Part of the reduction gear in a model-car servo. Its axis runs through a fixed tower, which holds the gear's pin at the top. All heights are from the underside of the wheel's teeth.

- Tower: 6.2 mm across, reaching up to 4.45. The part must turn round it freely.
- Driving pinion: 12 teeth, module 0.3, 20°, shift +0.4, at 9 mm centres, with teeth from -0.3 to 1.8. Reduction 4:1.
- Driven pinion, coaxial: 11 teeth, module 0.4, shift +0.4. Its end is turned down to 4.6 mm over the teeth between 4.5 and 6.0, with full teeth above. It takes up to 0.3 N m both ways without play.
- A neighbouring gear leaves a radius of 5.8 mm free above height 1.85, and another passes over at 6.45.
- About 1,100 rpm, greased; 20,000 a year.

Drive comes in at the bottom and leaves above the tower, so the part is shaped like a hat: teeth on the brim, pinion in the crown.

The brim has 48 teeth, 1.5 mm wide, shifted by -0.4 to suit the driving pinion. The crown is 8.8 mm outside and 6.6 mm inside. That leaves 0.2 mm round the tower, a 1.1 mm wall and ample room to the neighbouring gear.

The 1.5 mm top has a star-shaped hole that fits the pinion's turned-down teeth, tight by 0.01 mm on their tips. They pass the torque without a separate key. The countersink lies inside the hat, so the pinion's ends are staked there without standing out toward the tower.

All of it is round except teeth and star. It is turned from 16MnCr5 bar, broached, hobbed and case-hardened against wear.

CAD program (CadQuery, mm):

```python
"""Second wheel."""

import math
import cadquery as cq


class Gear:
    def __init__(self, module, teeth, shift, backlash):
        self.module, self.teeth, self.shift, self.backlash = module, teeth, shift, backlash


class Stub:
    def __init__(self, d, length, pilot):
        self.d, self.length, self.pilot = d, length, pilot


LEAD_IN = 0.3
PRESSURE_ANGLE, SHIFT, ROOT_ROUND = 20, 0.4, 0.38
WHEEL_2 = Gear(0.3, 48, -SHIFT, 0.03)
PINION_2 = Gear(0.4, 11, SHIFT, 0.015)
WHEEL_2_W = 1.5
END_PLAY = 0.05
STUB_PRESS, STAKE = 0.01, 0.15
HAT_D, HAT_ROOM_D, HAT_H, HAT_TOP_T = 8.8, 6.6, 6, 1.5  # wheel 2 covers the tower
STUB_2 = Stub(4.6, HAT_TOP_T, 3.9)


def tip_d(gear):
    return gear.module * (gear.teeth + 2 + 2 * gear.shift)


def root_d(gear):
    return gear.module * (gear.teeth - 2.5 + 2 * gear.shift)


def polar(radius, degrees):
    return cq.Vector(radius * math.cos(math.radians(degrees)), radius * math.sin(math.radians(degrees)))


def half_tooth(gear, radius):
    """Half the angle that an involute tooth takes up at that radius."""
    alpha, pitch_r = math.radians(PRESSURE_ANGLE), gear.module * gear.teeth / 2
    there = math.acos(min(1, pitch_r * math.cos(alpha) / radius))
    thickness = gear.module * (math.pi / 2 + 2 * gear.shift * math.tan(alpha)) - gear.backlash
    return math.degrees(thickness / 2 / pitch_r + math.tan(alpha) - alpha - math.tan(there) + there)


def tooth_outline(gear, outside_d=None):
    """Spur teeth with one tooth on +X, topped at outside_d."""
    tip_r, root_r = (outside_d or tip_d(gear)) / 2, root_d(gear) / 2
    base_r = gear.module * gear.teeth / 2 * math.cos(math.radians(PRESSURE_ANGLE))
    foot_r, pitch = max(base_r, root_r + 1.5 * ROOT_ROUND * gear.module), 360 / gear.teeth
    flank = [(r, half_tooth(gear, r)) for r in (foot_r, 0.55 * foot_r + 0.45 * tip_r, tip_r)]
    root = flank[0][1] + math.degrees(max(ROOT_ROUND * gear.module, 0.7 * (foot_r - root_r)) / root_r)
    tooth = []
    for side in (-1, 1):
        tooth.append(cq.Edge.makeThreePointArc(*[polar(r, side * half) for r, half in flank]))
        tooth.append(cq.Edge.makeTangentArc(polar(root_r, side * root), polar(1, side * (root - 90)), polar(foot_r, side * flank[0][1])))
    tooth.append(cq.Edge.makeThreePointArc(*[polar(tip_r, side * flank[2][1]) for side in (-1, 0, 1)]))
    tooth.append(cq.Edge.makeThreePointArc(polar(root_r, root), polar(root_r, pitch / 2), polar(root_r, pitch - root)))
    origin, axis = cq.Vector(0, 0, 0), cq.Vector(0, 0, 1)
    outline = cq.Wire.assembleEdges([edge.rotate(origin, axis, k * pitch) for k in range(gear.teeth) for edge in tooth])
    return cq.Workplane("XY").add(outline).toPending()


def turned(points):
    """A turned profile of (radius, z) points, revolved about Z."""
    return cq.Workplane("XZ").polyline(points).close().revolve(360, (0, 0, 0), (0, 1, 0))


def seat(d, depth, lead_in=LEAD_IN):
    """A blind seat from z = 0 up, with a lead-in at its mouth."""
    return turned([(0, 0), (d / 2 + lead_in / 2, 0), (d / 2, lead_in), (d / 2, depth), (0, depth)])


def star_hole(gear, stub):
    """The hole for a stub: tight on its tips, size for size on its flanks and clear of its roots.

    Countersunk at z = 0 for the staking, and at the far end as a lead-in.
    """
    sink_r, mouth_r, pilot_r = stub.d / 2 + STAKE, stub.d / 2 + END_PLAY, stub.pilot / 2 - END_PLAY
    return (
        tooth_outline(gear, stub.d - STUB_PRESS)
        .extrude(stub.length)
        .union(cq.Workplane("XY").circle(stub.pilot / 2).extrude(stub.length))
        .union(turned([(0, 0), (sink_r, 0), (pilot_r, sink_r - pilot_r), (pilot_r, stub.length - mouth_r + pilot_r), (mouth_r, stub.length), (0, stub.length)]))
    )


hat = cq.Workplane("XY").circle(HAT_D / 2).extrude(HAT_H).faces(">Z").edges().chamfer(LEAD_IN)

wheel = (
    tooth_outline(WHEEL_2)
    .extrude(WHEEL_2_W)
    .union(hat)
    .cut(seat(HAT_ROOM_D, HAT_H - HAT_TOP_T))
    .cut(star_hole(PINION_2, STUB_2).translate((0, 0, HAT_H - HAT_TOP_T)))
)

result = wheel
```
